Two of these stand upright, 20 mm apart, and hold a flight camera at the nose of a quadcopter, where they meet branches first. Datum: y forward from the board stack's centre, z up from the ground.

- Below is a deck plate, z 9.15 to 12.15, with its front edge at y 70. Above is a top plate, z 32.15 to 34.15. Posts hold them 20 mm apart.
- Both have a slot 3.0 mm wide and 7.3 mm long, centred at y 62. A mount on the top plate has a socket 1.2 mm deep over the upper slot, to be located by this part.
- The camera's screw passes through a rubber bush with a plug 10.9 × 7.3 mm, centred at y 81.6, z 17.6. Its long side slopes 53° down toward the nose.
- A 20 mm spacer, 6 mm across with M3 threads, ties the pair low at the front.
- Nothing may touch the ground.
- 6,000 a year, the same for both sides.

Knocks at the nose call for a metal that springs back, so this is 7075-T6 sheet, 2.5 mm thick. It is laser-cut, tumbled and anodised black. A flat piece serves both sides.

The shoulders are 20.1 mm apart against 20 mm posts, so the deck and top plate pinch the part by 0.05 mm at each end. One tab enters the deck; the other passes the top plate and stands 0.9 mm proud to locate the mount. Small round reliefs beside the tabs let the shoulders seat.

Ahead of the deck the plate hooks down over its front edge with 0.3 mm of play. It runs on to a rounded chin that is nearly concentric with the spacer's screw and clears the ground by 0.3 mm.

The bush's window is 10.6 × 7 mm, which squeezes the plug by 0.15 mm a side. Two bent slots and a three-cornered window take out a little mass.

CAD program (build123d, mm):

```python
"""Side plate. Drawn flat: its x and y are the frame's y and z. It hooks over the deck plate's nose. Tumbling breaks its edges."""

from build123d import *

M3_CLEAR = 3.2
HEAD_H = 1.65
BOTTOM_T = 2.5
ARM_T = 5
DECK_T = 3
BAY_H = 20
TOP_T = 2
SIDE_T = 2.5
BOTTOM_Z = HEAD_H
ARM_Z = BOTTOM_Z + BOTTOM_T
DECK_Z = ARM_Z + ARM_T
BAY_Z = DECK_Z + DECK_T
TOP_Z = BAY_Z + BAY_H
ROOF_Z = TOP_Z + TOP_T
NOSE_Y = 70
CHIN = (97.5, 3.8)
SIDE_REAR_Y, HOOK_H = 52, 3.5
SIDE_RELIEF_R = 0.5  # beside the tabs and in the hook
PINCH = 0.05  # each shoulder stands proud of the standoffs, so that deck and top plate clamp the cage
LOW_SHOULDER, HIGH_SHOULDER = BAY_Z - PINCH, TOP_Z + PINCH
SIDE_NOSE = [(88.5, HIGH_SHOULDER, 2), (99.3, 23.6, 18), (96.2, 10.7, 2), (104.8, 0.1, 3.5), (74, 1, 3)]
TAB_Y, TAB_L, TAB_R, TAB_PLAY, TAB_SHORT = 62, 7, 0.8, 0.3, 0.3  # tabs into deck plate and top plate
TAB_SOCKET = 1.2  # the upper tabs pass the top plate, and locate the action mount by sockets this deep
BROW_SLOT = [(74.8, 27.8), (85.7, 27.8), (89.6, 21.3)]
JAW_SLOT = [(91, 6.2), (78.3, 6.2), (75.4, 10.4)]
SIDE_SLOT_W = 2.9
SIDE_WINDOW = [(68.5, 23, 1), (59.5, 18, 1), (59.5, 28, 1)]
DAMPER_AT, DAMPER_ANGLE = (81.6, 17.6), -53
DAMPER_L, DAMPER_W, DAMPER_R = 10.6, 7, 1.5  # the damper's window in the side plate


def rounded(corners):
    """The face within corners (x, y, radius)."""
    with BuildSketch(mode=Mode.PRIVATE) as outline:
        with BuildLine():
            FilletPolyline(*[(x, y) for x, y, _ in corners], radius=[r for *_, r in corners], close=True)
        make_face()
    return outline.sketch


def bent_slot(points, width):
    """A round-ended slot along a broken line."""
    with BuildSketch(mode=Mode.PRIVATE) as slot:
        for a, b in zip(points, points[1:]):
            SlotCenterPoint(((a[0] + b[0]) / 2, (a[1] + b[1]) / 2), b, width)
    return slot.sketch


def damper_seat(grown=0):
    """The outline of the damper's window in the side plate, grown all round."""
    with BuildSketch(mode=Mode.PRIVATE) as seat:
        RectangleRounded(DAMPER_L + 2 * grown, DAMPER_W + 2 * grown, DAMPER_R + grown)
    return seat.sketch


hook = NOSE_Y + TAB_PLAY
low, high = DECK_Z + TAB_SHORT, ROOF_Z + TAB_SOCKET - TAB_SHORT
with BuildPart() as plate:
    with BuildSketch():
        add(rounded([(SIDE_REAR_Y, LOW_SHOULDER, 1), (SIDE_REAR_Y, HIGH_SHOULDER, 1), *SIDE_NOSE,
                     (hook, BAY_Z - HOOK_H, 2), (hook, LOW_SHOULDER, 0)]))
        with Locations((TAB_Y, (low + high) / 2)):
            RectangleRounded(TAB_L, high - low, TAB_R)
        with Locations((TAB_Y, (BAY_Z + TOP_Z) / 2)):
            with GridLocations(TAB_L + 2 * SIDE_RELIEF_R, HIGH_SHOULDER - LOW_SHOULDER, 2, 2):
                Circle(SIDE_RELIEF_R, mode=Mode.SUBTRACT)
        with Locations((hook, LOW_SHOULDER)):
            Circle(SIDE_RELIEF_R, mode=Mode.SUBTRACT)
    extrude(amount=SIDE_T)
    with BuildSketch():
        add(bent_slot(BROW_SLOT, SIDE_SLOT_W))
        add(bent_slot(JAW_SLOT, SIDE_SLOT_W))
        add(rounded(SIDE_WINDOW))
        with Locations(DAMPER_AT):
            add(damper_seat(), rotation=DAMPER_ANGLE)
    extrude(amount=SIDE_T, mode=Mode.SUBTRACT)
    with Locations(CHIN):
        Hole(M3_CLEAR / 2)

result = plate.part
```
